- First link of a strip that bends with a finger and carries a bellows' thrust of 16 N as tension.
- Datum: x = 0 at the first collar, x toward the fingertip, cloth face at z = 0; lengths run along the strip.
- Collar: legs 12 across and 6 long, 0.8 mm barbs catching at z = 3.8, ends at z = 2.6.
- Next link: pulls toward +x by a tongue 7 wide and up to 3.6 high, with a head 13.6 wide, 6 long and 2 thick under the collar.
- Bellows folds: 19 across, axis at z = 14.5.
- Wrist end: an anchor's channel, 12.2 wide and 2.4 high, from x = -9.6 back past -28. It has a window above at x = -16.7 to -12.9 and is box-stitched from x = -19 to -28.
- Bends up to 40° at z = 3.0, x = -8.4; rests 6° backward.
- 150,000 a year.

One piece has to be stiff at the collar and soft at the hinge, so I vary the thickness of a single TPU moulding. The tooth is 10 x 19.5 x 6.5 mm, with its top hollowed for the folds. The web is 14.5 x 1.2 mm, centred on z = 3.0 and moulded at the 6° resting bend.

Tension in the web is 16 / 17.4 = 0.9 MPa. Only 3.3 mm of it is thin between anchor and tooth, so 40° strains its faces 0.6 x 0.7 / 3.3 = 13%, which TPU takes.

The tooth's window has lips at z = 3.8 for the collar's barbs, and the wider room below them holds the next link's head. Toward the wrist, the web runs on as a tail 12 wide and 2.4 thick, long enough for the box stitch to go through. A lug on it stands in the anchor's window, so the thread doesn't take the pull alone.

CAD program (OpenSCAD, mm):

```openscad
// Strip root.

$fn = 96;
EPS = 0.01;

DRAFT = 1;
SHUT_OFF = 4;
PITCH = 16.8;  // collar to collar along the strip
// web and teeth
STRIP_W = 14.5;
STRIP_T = 1.2;
SADDLE_L = 10;
SADDLE_W = 19.5;
SADDLE_H = 6.5;
// each link but the first ends in a T, whose head lies in the tooth behind it
TONGUE_T = 2.4;
TONGUE_W = 7;
HEEL_L = 0.8;
// a digit bends in the strip's web, half way up the teeth
HINGE_Z = TONGUE_T + STRIP_T / 2;
AXIS_Z = 14.5;
BACKWARD = 6;  // degrees by which each group of folds is drawn back when its stop horns meet, as drawn
BELLOWS_D = 19;
SEAT_PLAY = 0.1;
// clip under each collar
FOOT_L = 6;
FOOT_W = 12;
CATCH = 0.8;
CATCH_Z = 3.8;
// along x, away from the folds
COLLAR_FOOT = [-FOOT_L / 2, FOOT_L / 2];
BLOCK_FOOT = [-3.8, -0.2];
ANCHOR_SPAN = [-7.2, 18.4];
TAIL_L = 11.5;  // the first link's tongue runs on under the anchor


// Places a part in the frame of the link behind, toward the wrist.
module behind()
    translate([-PITCH / 2, 0, HINGE_Z])
        rotate([0, BACKWARD, 0])
            translate([-PITCH / 2, 0, -HINGE_Z])
                children();

// The same for an (x, z) point.
function behind(x, z) =
    let (dx = x - PITCH / 2, dz = z - HINGE_Z)
    [-PITCH / 2 + dx * cos(BACKWARD) + dz * sin(BACKWARD),
     HINGE_Z - dx * sin(BACKWARD) + dz * cos(BACKWARD)];

// Where the web's line at height z bends, on the mitre between two links.
function bend(z) = [-PITCH / 2 + (z - HINGE_Z) * tan(BACKWARD / 2), z];

// A block with rounded corners, whose walls lean inward by taper degrees.
module plate(span, width, start, top, r, taper = 0) {
    h = top - start;
    hull()
        for (x = [span[0] + r, span[1] - r], y = [-width / 2 + r, width / 2 - r])
            translate([x, y, start])
                cylinder(h = h, r1 = r, r2 = r - h * tan(taper));
}

module window(foot, width, height, start = -1)
    plate([foot[0] - SEAT_PLAY, foot[1] + SEAT_PLAY], width, start, height, 0.05);

// The opening for a clip, and the room under the tooth's lips.
module windows(foot) {
    window(foot, FOOT_W, SADDLE_H + 1, CATCH_Z - EPS);
    window(foot, FOOT_W + 2 * (CATCH + SEAT_PLAY), CATCH_Z);
}

// Hollowed for the folds.
module tooth(span)
    difference() {
        plate(span, SADDLE_W, 0, SADDLE_H, 1, 2);
        translate([span[0] - 1, 0, AXIS_Z])
            rotate([0, 90, 0])
                cylinder(h = span[1] - span[0] + 2, d = BELLOWS_D - SEAT_PLAY, $fn = 288);
    }

module tongue_room()
    plate([0, SADDLE_L / 2 + HEEL_L], TONGUE_W + 3 * SEAT_PLAY, -0.5, TONGUE_T + STRIP_T, 0.5, SHUT_OFF);

// From the heel of the tongue over the web to the tooth.
module web() {
    heel = -ANCHOR_SPAN[0] + SEAT_PLAY;
    face = -SADDLE_L / 2;
    top = TONGUE_T + STRIP_T;
    under = [
        behind(heel, 0),
        behind(heel + HEEL_L, 0),
        behind(heel + HEEL_L, TONGUE_T),
        bend(TONGUE_T),
        [face - 0.4, TONGUE_T],
        [face - 0.2, 0],
        [face + HEEL_L, 0]
    ];
    upper = [[face + HEEL_L, top], bend(top), behind(heel, top)];
    rotate([90, 0, 0])
        linear_extrude(height = STRIP_W, center = true)
            polygon(concat(under, upper));
}

// A tooth with the web behind it, in which the digit bends. The web runs on as a tongue
// under the anchor, where a lug and a box stitch hold it.
module strip_root() {
    lean = BACKWARD + DRAFT;
    difference() {
        union() {
            tooth([-SADDLE_L / 2, SADDLE_L / 2]);
            web();
            behind() rotate([0, 0, 180]) {
                plate([ANCHOR_SPAN[0] - HEEL_L, TAIL_L], FOOT_W, 0, TONGUE_T, 0.5, DRAFT);
                plate(BLOCK_FOOT, TONGUE_W, TONGUE_T / 2, CATCH_Z, 1, lean);
            }
        }
        windows(COLLAR_FOOT);
        tongue_room();
    }
}

strip_root();
```
